Four of these arms per stage, 160 a year, catch a runaway gantry. Each reaches out from the side of a steel rail and holds a damper in the gantry's path.

Take the rail's side face as x = 0, with the arm toward +x. The damper's axis runs along the rail at x 47. It is a barrel 28 mm across, on a 22 mm spacer, fixed by an M6 × 25 screw of which 13 mm is left for the arm. At full stroke it pushes with 5.2 kN along the rail.

The rail is 50 mm thick and may be cut up to 41 mm deep. At one of the four places only 42 mm of its height is solid. An upright M10 rail bolt, or a 10 mm pin, stands at x −25 and may pass through the arm. At full stroke a bearing shoe comes within 10 mm of the arm's middle plane.

The blow bends the arm sideways at the rail, so the root decides everything. A bolted flange would load its screws in tension; a tenon sunk 40 mm into the rail takes the moment on its flanks, and the upright bolt or pin only keeps it in.

The shoe's 10 mm limits the thickness to 16 mm, which leaves 2 mm clear. The height is 28 mm, which leaves steel above and below the socket in the 42 mm rail section. The tenon's corners have a 7.5 mm radius, so that a stout cutter can mill the socket.

At the rail's face 5200 N × 47 mm makes 244 N·m. On the rounded section (940 mm³) that is 260 MPa, and about 270 MPa just inside the socket. 6061 would be at its yield, so I mill the arm from 7075-T6, which yields at about 500 MPa. The nose is a 14 mm radius round the M6 thread, which runs right through.

The part in CadQuery (millimetres):

```python
"""Stop arm. The rail's face is x = 0; the arm reaches along +x, and its long tenon takes the blow on its flanks."""

import cadquery as cq

CLEARANCE = {3: 3.4, 4: 4.5, 5: 5.5, 6: 6.6, 10: 11}
RAIL_W = 50
STOP_REACH, STOP_W, STOP_T = 47, 28, 16
TENON_L = 40
TENON_R = 7.5

arm = (
    cq.Workplane("XZ")
    .moveTo(0, -STOP_W / 2)
    .lineTo(STOP_REACH, -STOP_W / 2)
    .threePointArc((STOP_REACH + STOP_W / 2, 0), (STOP_REACH, STOP_W / 2))
    .lineTo(0, STOP_W / 2)
    .close()
    .extrude(STOP_T / 2, both=True)
)
tenon = (
    cq.Workplane("YZ")
    .rect(STOP_T, STOP_W)
    .extrude(-TENON_L)
    .edges("|X")
    .fillet(TENON_R)
)
rail_hole = (
    cq.Workplane("XY", origin=(-RAIL_W / 2, 0, 0))
    .circle(CLEARANCE[10] / 2)
    .extrude(STOP_W / 2, both=True)
)
end_hole = (
    cq.Workplane("XZ", origin=(STOP_REACH, 0, 0))
    .circle(6 / 2)
    .extrude(STOP_T / 2, both=True)
)

result = arm.union(tenon).cut(rail_hole).cut(end_hole)
```
